Cables in a lifting robot have to cross a turning drive shaft without touching it. The support stands on a flat, level frame with two M6 threads 36 mm apart across the robot. From the line through them, the shaft's axis is 68 mm towards the robot's end and 40 mm above the frame, and it carries couplings of 35 mm diameter at up to 600 rpm. A gearbox stands 95 mm to one side of the threads' midpoint and a jack 50 mm to the other. A lid closes the space 131 mm above the frame. The harness weighs no more than 5 kg here and must be tied down. 240 a year.

The cables need a shelf above the couplings, whose tops are 40 + 17.5 = 57.5 mm up. I put the shelf's underside at 61 mm, which leaves 3.5 mm below it and 66 mm above for the harness.

A Z-shaped strip of 4 mm S235, 66 mm wide, needs only two bends. The foot stands on the side away from the shaft, so the screws can be reached, and the upright keeps 28 mm from the couplings. The shelf runs 95 mm out from the upright and ends 31 mm beyond them, so a sagging cable does not fall onto the shaft. Even with all 50 N at its tip, the bend sees 50 x 95 / (66 x 4²/6) = 27 MPa.

Four 6.6 mm holes in the shelf take cable ties. Blank and holes are laser-cut, bent to an inner radius of 4 mm and zinc plated.

The part in CadQuery (millimetres):

```python
"""Cable bridge. It stands on the frame at z = 0, and y = 0 is the upright's face toward the shaft.
The threads lie at y = 22, the shaft's axis at y = -46, and the robot's end is toward -y."""

import cadquery as cq

BRIDGE_W = 66
BRIDGE_H = 61
BRIDGE_T = 4
BRIDGE_SHELF = 95
BRIDGE_FOOT = 35
BRIDGE_SCREWS = (18, 22)
BRIDGE_TIES = (24, -25, -70)
CLEAR = {3: 3.4, 4: 4.5, 5: 5.5, 6: 6.6, 8: 9, 10: 11, 12: 13.5}


def pair(x, y):
    return [(-x, y), (x, y)]


BRIDGE_HOLES, TIE_HOLES = pair(*BRIDGE_SCREWS), [p for y in BRIDGE_TIES[1:] for p in pair(BRIDGE_TIES[0], y)]


def make_cable_bridge():
    t, top = BRIDGE_T, BRIDGE_H + BRIDGE_T
    return (
        cq.Workplane("YZ")
        .moveTo(-BRIDGE_SHELF, BRIDGE_H)
        .lineTo(-t, BRIDGE_H)
        .tangentArcPoint((0, BRIDGE_H - t), relative=False)
        .lineTo(0, 2 * t)
        .tangentArcPoint((2 * t, 0), relative=False)
        .lineTo(BRIDGE_FOOT, 0)
        .lineTo(BRIDGE_FOOT, t)
        .lineTo(2 * t, t)
        .tangentArcPoint((t, 2 * t), relative=False)
        .lineTo(t, BRIDGE_H - t)
        .tangentArcPoint((-t, top), relative=False)
        .lineTo(-BRIDGE_SHELF, top)
        .close()
        .extrude(BRIDGE_W / 2, both=True)
        .copyWorkplane(cq.Workplane("XY", origin=(0, 0, top)))
        .pushPoints(BRIDGE_HOLES + TIE_HOLES)
        .hole(CLEAR[6])
    )


result = make_cable_bridge()
```
